Design the outer cover of an exoskeleton's left thigh drive; 100 a year, outdoors in light rain, knocked against furniture.

Datum: hip axis at the inner face of the 16 mm chassis; coordinates are rear, up, outboard. The chassis has a 53 radius head, narrows to a tail about 80 wide ending at −293, and steps in 1.5 at its edge above 14. The drive reaches 67.5 outboard; its gear case, up to 50, has a 49 radius head and narrows to 76 wide at −111. M3 clearance holes come through the chassis at (±44, −104) and (±27, −276). A 36 wide bar, sunk 2.5 into the inner face, leaves at the bottom.

Two M16 × 1.5 cable glands: at (33.5, 43, 60.5) pointing up, and at (48, −240, 60) pointing down and rearward. A stick-on keypad, 16 × 48 with leads from its back, sits outside at (0, −62).

With the knee folded, the shank housing's upper edge passes 303 below the hip axis and rises 20° rearward. Stay within 80 outboard.

This is a deep shell with angled cable bosses that would need slides in a mould, and 100 a year would not pay for one. Sintered PA12 is tough, takes threads, and lets me put bosses where the cables want them.

The wall is 2.5 mm, but only 1.7 in the 0.8 deep hollow beside the keypad, on the rear flank. Upright sides lap over the chassis's stepped edge, which sheds water, and a rounded crown closes at 72 mm, 2 mm clear of the drive inside. Below the chassis's tail a skirt wraps round its end, with a gap for the bar.

The tail's end rises 22° to the rear, nearly parallel to the folded shank, and clears it by about 6 mm. A square end would hit it.

Each gland gets a 23 mm boss, printed at core size and tapped afterwards, with a flat seat for its seal. Four 9 mm posts stand on the chassis for the M3 screws, which hold in knurled inserts set hot into 4 mm holes; webs tie the lower two to the wall. The keypad lies in a 0.6 mm recess with a slot for its leads.

CAD program (build123d, mm):

```python
"""Left thigh cover."""

import functools
from math import acos, atan2, cos, hypot, radians, sin, tan
from build123d import *

SUB = Mode.SUBTRACT
LEFT, RIGHT = SIDES = (1, -1)


def pairs(*points):
    return [(s * x, y) for x, y in points for s in SIDES]


HEAD_R, UNIT_L, TAIL_HALF, TAIL_R = 53, 305, 42, 20
TAIL_SWEEP = 22  # a thigh's tail rises to the rear: at the shortest thigh the shank passes it by 6 mm, up to the knee's stop
SKIRT_Y, CHASSIS_TAIL = -254, [(0, -293, 20), (40, -277, 17)]  # one chassis fits swept and square tails, as the covers wrap its end
PLATE_T, EAVES_Z, CROWN_Z, WALL = 16, 45, 72, 2.5
CROWN_IN, CROWN_TAIL_IN = 28, 34
REBATE_W = 1.5
REBATE_Z = 14
SCALLOP = [(10, -18), (60, 22), (60, -128), (10, -88)]
KEYPAD_Y, KEYPAD = -62, (16, 48)
HIP_GLAND, KNEE_GLAND, TAIL_GLAND = (33.5, 43, 60.5), (38, -12, 76), (48, -240, 60)
LEG_GLAND = 16
GLAND_PITCH = 1.5
MOUNT_Y = -118
CASE_Z = 50
CASE_R = 49
CASE_TAIL_HALF = 38
COVER_SCREWS = pairs((44, -104), (27, -276))  # clear of straps and knee supports
BAR_W = 36
GROOVE_DEPTH = 2.5


def slab(sketch, z0, z1, mode=Mode.ADD, plane=Plane.XY):
    """Extrudes a sketch between two heights over a plane."""
    extrude(plane.offset(z0) * sketch, amount=z1 - z0, dir=plane.z_dir, mode=mode)


def turned(profile, at=((0, 0),), mode=Mode.ADD, plane=Plane.XY):
    """Revolves a profile of (diameter, z) about the plane's normal, at each place."""
    points = [(0, 0, profile[0][1]), *((d / 2, 0, z) for d, z in profile if d), (0, 0, profile[-1][1])]
    solid = Solid.revolve(Face(Wire.make_polygon(points)), 360, Axis.Z)
    add([solid.moved(plane.location * Pos(*p)) for p in at], mode=mode)


def bore(profile, at=((0, 0),), plane=Plane.XY):
    turned(profile, at, SUB, plane)


def holes(at, d, z0, z1, plane=Plane.XY):
    bore([(d, z0), (d, z1)], at, plane)


def outline(*corners):
    """A polygon of (x, y) or (x, y, corner radius)."""
    if sum(a[0] * b[1] - b[0] * a[1] for a, b in zip(corners, corners[1:] + corners[:1])) < 0:
        corners = corners[::-1]
    with BuildSketch() as s:
        Polygon(*[c[:2] for c in corners], align=None)
        for x, y, r in (c for c in corners if len(c) > 2 and c[2]):
            fillet(s.vertices().sort_by_distance((x, y, 0))[0], r)
    return s.sketch


def symmetric(*corners):
    return outline(*corners, *[(-c[0], *c[1:]) for c in corners[::-1] if c[0]])


def box(x0, x1, y0, y1, r=0):
    return outline((x0, y0, r), (x1, y0, r), (x1, y1, r), (x0, y1, r))


def panel(w, h, r=0, at=(0, 0)):
    return box(at[0] - w / 2, at[0] + w / 2, at[1] - h / 2, at[1] + h / 2, r)


def slot(a, b, w):
    with BuildSketch() as s:
        SlotCenterPoint(((a[0] + b[0]) / 2, (a[1] + b[1]) / 2), b, w)
    return s.sketch


def teardrop(r, half, length, corner, sweep=0):
    """A round head about the origin whose tangents run down to a tail; a swept tail rises from one corner toward +X."""
    lean, rise = acos(r / hypot(half, length)) - atan2(length, half), tan(radians(sweep))
    x, y = r * cos(lean), r * sin(lean)
    lifts = [rise * (TAIL_HALF - TAIL_R + s * half) for s in SIDES]
    rear, front = [(s * (half + (x - half) * lift / (y + length)), lift - length) for s, lift in zip(SIDES, lifts)]
    with BuildSketch() as s:
        with BuildLine():
            ThreePointArc((x, y), (0, r), (-x, y))
            Polyline((-x, y), front, rear, (x, y))
        make_face()
        fillet(s.vertices().sort_by(Axis.Y)[:2], corner)
    return s.sketch


def flat(blank, t):
    with BuildPart() as p:
        slab(blank, 0, t)
    return p.part


def housing_outline(inset=0, sweep=0):
    return teardrop(HEAD_R - inset, TAIL_HALF - inset, UNIT_L - inset, TAIL_R - inset, sweep)


def chassis_tail(gap=0):
    """Trims the housing's outline to the end of the chassis, or to that far outside it."""
    half = TAIL_HALF - 1.2 + gap
    return symmetric(*[(x and x + gap, y - gap, r + gap) for x, y, r in CHASSIS_TAIL], (half, SKIRT_Y - gap, 6), (half + 20, SKIRT_Y + 20 - gap), (half + 20, HEAD_R + 1))


@functools.cache
def housing_skin(wall, sweep):
    """Upright walls under a crown of quarter ellipses; with a wall, what lies that far inside."""
    rows = [(1 - cos(radians(a)), sin(radians(a)) / sin(radians(84))) for a in (0, 14, 28, 42, 56, 70, 84)]
    sections = [Pos(0, 0, EAVES_Z + (CROWN_Z - EAVES_Z - wall) * rise)
                * teardrop(HEAD_R - wall - (CROWN_IN - wall) * draw, TAIL_HALF - wall - (CROWN_IN - wall) * draw,
                           UNIT_L - wall - (CROWN_TAIL_IN - wall) * draw, TAIL_R - wall - (TAIL_R / 2 - wall) * draw, sweep) for draw, rise in rows]
    with BuildPart() as p:
        loft(sections)
        slab(housing_outline(wall, sweep), REBATE_Z + 0.3 - wall, EAVES_Z)
    return p.part


def gland_seats(side, thigh):
    """The faces that the cable glands stand on."""
    if thigh:
        return [Plane((side * HIP_GLAND[0], *HIP_GLAND[1:]), (1, 0, 0), (0, 1, 0)), Plane((side * TAIL_GLAND[0], *TAIL_GLAND[1:]), z_dir=(side * 0.8, -1, 0.2))]
    return [Plane((side * KNEE_GLAND[0], *KNEE_GLAND[1:]), z_dir=(side * 0.4, 0.3, 1))]


@functools.cache
def cover(thigh):
    sweep, boss = TAIL_SWEEP * thigh, LEG_GLAND + 7
    scallop = flat(outline(*[(*c, 6) for c in SCALLOP]), CROWN_Z).moved(Pos(0, 0, EAVES_Z - 12)) - housing_skin(0.8, sweep)
    skirt = (housing_outline(0, sweep) & box(-HEAD_R, HEAD_R, -UNIT_L - 1, SKIRT_Y)) - chassis_tail(0.5)
    webs = [housing_outline(1, sweep) & slot((x, y), (1.6 * x, y - 20), 6) for x, y in COVER_SCREWS[2:]]
    with BuildPart() as p:
        add(housing_skin(0, sweep))
        add(scallop, mode=SUB)
        for seat in gland_seats(LEFT, thigh):
            turned([(boss - 5, -38), (boss, -28), (boss, 0)], plane=seat)
        add(housing_skin(WALL, sweep), mode=SUB)
        slab(housing_outline(REBATE_W - 0.3) & box(-HEAD_R, HEAD_R, SKIRT_Y, HEAD_R), 0, PLATE_T, SUB)
        slab(skirt, 0, PLATE_T)
        slab(box(-BAR_W / 2 - 0.5, BAR_W / 2 + 0.5, -UNIT_L - 1, SKIRT_Y), 0, GROOVE_DEPTH + 0.5, SUB)
        turned([(9, PLATE_T), (9, PLATE_T + 11)], COVER_SCREWS)
        for web in webs:
            slab(web, PLATE_T, PLATE_T + 11)
        holes(COVER_SCREWS, 4, PLATE_T, PLATE_T + 8)
        for seat in gland_seats(LEFT, thigh):
            turned([(boss - 4, -9), (boss - 1, -7.5), (boss - 1, -0.5)], plane=seat)
            holes([(0, 0)], LEG_GLAND - GLAND_PITCH, -28, 0, seat)
            holes([(0, 0)], boss - 0.4, 0, 8, seat)
        slab(teardrop(CASE_R + 1, CASE_TAIL_HALF, -MOUNT_Y, 3), PLATE_T, CASE_Z + 0.6, SUB)
        slab(panel(KEYPAD[0] + 0.6, KEYPAD[1] + 0.6, 4, (0, KEYPAD_Y)), CROWN_Z - 0.6, CROWN_Z + 1, SUB)
        slab(panel(6, 12, 1, (0, KEYPAD_Y)), CROWN_Z - 4, CROWN_Z, SUB)
    return p.part


result = cover(True)
```
